- Upright at the operator's right in a bench instrument. With its partner it carries a wax tank and an arm: about 25 N and 10 N for this one.
- x outward from the centre line, y forward from the rear panel, z above the bench, in mm.
- Floor: top at z 21.9; M4 screws from below at x 252, y 55/122.
- Tank surround: underside at z 363.1; M4 screws from above at x 248, y 59/119.
- Three rails end at x 236, with M4 threads at y 14, z 342/354, and at y 34 and 136, z 217/229.
- Rear panel: M4 screws at x 269.5, z 112.5/217.5/322.5.
- Hood: bosses end at y 170, x 256, z 130/160; their screws are driven from the rear.
- Room: x 277 at the rear, 275.5 at y 170. Below z 90 the floor's rear wall and the housing leave only y 2 to 172, x up to 262.
- 2,000 a year.

This part joins five neighbours that meet it from five directions. The load hardly counts: the tank's 25 N, 11 mm outside the wall, gives 25 x 11 / (97 x 1.9² / 6) = 5 MPa on the narrowest section. The flanges are there to give the screws their faces.

It is one 1.9 mm sheet of galvanised steel, laser-cut with four bends, all outward from a wall at x 236.

- **Foot and top:** 24 mm flanges with clinch nuts, for the floor's and the tank's screws.
- **Rear:** a 40.4 mm flange with three clinch nuts for the panel. It ends 0.6 mm inside the hood.
- **Front:** a 38.5 mm flange with two 4.5 mm holes, against which the hood's bosses bear. Opposite them the rear flange has 14 mm holes, so a screwdriver reaches through.
- **Leg:** front and rear flanges start at z 95. Lower down they would hit the housing and the floor's rear wall, so only a plain strip 97 mm wide goes on to the foot.
- **Rails:** six 4.5 mm holes in the wall.

CAD program (OpenSCAD, mm):

```openscad
// Right support. Drawn with x outward; the mirror at the end puts it at -x, the operator's right.

$fn = 96;
eps = 0.01;

BOTTOM = 20;
WALL = 3;
FRAME_T = 1.9;
FLOOR = BOTTOM + FRAME_T;
SUPPORT_X = 236;
SUPPORT_L = 170;
SUPPORT_BOLTS = [[252, 55], [252, 122]];
TANK_BOLTS = [[248, -30], [248, 30]];  // from the tank's middle
HOOD_BOLTS = [[256, 130], [256, 160]];  // x, z
RAIL_BOLT_Y = 14;
RAIL_BOLT_Z = [12, 24];
TOP_RAIL_Z = 330;
CROSS_RAIL_Y = 20;
BEAM_Z = 205;
RAILS = [
    [0, TOP_RAIL_Z, 1],
    [CROSS_RAIL_Y, BEAM_Z, 1],
    [SUPPORT_L - CROSS_RAIL_Y, BEAM_Z, -1]
];  // y, z, the way that the flange points
RAIL_BOLTS = [for (r = RAILS, up = RAIL_BOLT_Z) [r[0] + r[2] * RAIL_BOLT_Y, r[1] + up]];
CLINCH_SHANK = 5.4;  // M4 self-clinching nuts
M4_CLEAR = 4.5;
EDGE_X = 269.5;
EDGE_Z = [112.5, 217.5, 322.5];
TANK_T = 1.9;
TANK_Y = 89;
TANK_Z = 368;
SURROUND_Z = TANK_Z - TANK_T;
SUPPORT_Z = SURROUND_Z - WALL;

function arc(x, y, r, from, to, n = $fn / 4) =
    [for (i = [0:n]) let (a = from + (to - from) * i / n) [x + r * cos(a), y + r * sin(a)]];

// A sheet folded to a channel, open to +x; the inside radius of its bends is t.
module folded(width, low, high, t = FRAME_T) {
    r = 2 * t;
    polygon(concat(
        [[high, width]],
        arc(r, width - r, r, 90, 180),
        arc(r, r, r, 180, 270),
        [[low, 0], [low, t]],
        arc(r, r, t, 270, 180),
        arc(r, width - r, t, 180, 90),
        [[high, width - t]]
    ));
}

// A cutter along +z that overlaps both faces.
module hole(d, depth) {
    translate([0, 0, -eps])
        cylinder(d = d, h = depth + 2 * eps);
}

module sheets() {
    translate([SUPPORT_X, 0, 95])
        linear_extrude(SUPPORT_Z - 16 - 95)
            folded(SUPPORT_L, 40.4, 38.5);

    translate([SUPPORT_X, SUPPORT_L - 34, FLOOR])
        rotate([90, 0, 0])
            linear_extrude(SUPPORT_L - 34 - 39)
                folded(SUPPORT_Z - FLOOR, 24, 24);

    translate([SUPPORT_X, 5, 300])
        cube([FRAME_T, SUPPORT_L - 10, SUPPORT_Z - 4.5 - 300]);
}

module nut_holes() {
    for (p = SUPPORT_BOLTS)
        translate([p[0], p[1], FLOOR])
            hole(CLINCH_SHANK, FRAME_T);

    for (p = TANK_BOLTS)
        translate([p[0], TANK_Y + p[1], SUPPORT_Z - FRAME_T])
            hole(CLINCH_SHANK, FRAME_T);

    for (z = EDGE_Z)
        translate([EDGE_X, 0, z])
            rotate([-90, 0, 0])
                hole(CLINCH_SHANK, FRAME_T);
}

module bolt_holes() {
    for (p = HOOD_BOLTS)
        translate([p[0], 0, p[1]])
            rotate([-90, 0, 0]) {
                hole(M4_CLEAR, SUPPORT_L);
                hole(14, FRAME_T);  // for the screwdriver
            }

    for (p = RAIL_BOLTS)
        translate([SUPPORT_X, p[0], p[1]])
            rotate([0, 90, 0])
                hole(M4_CLEAR, FRAME_T);
}

mirror([1, 0, 0])
    difference() {
        sheets();
        nut_holes();
        bolt_holes();
    }
```
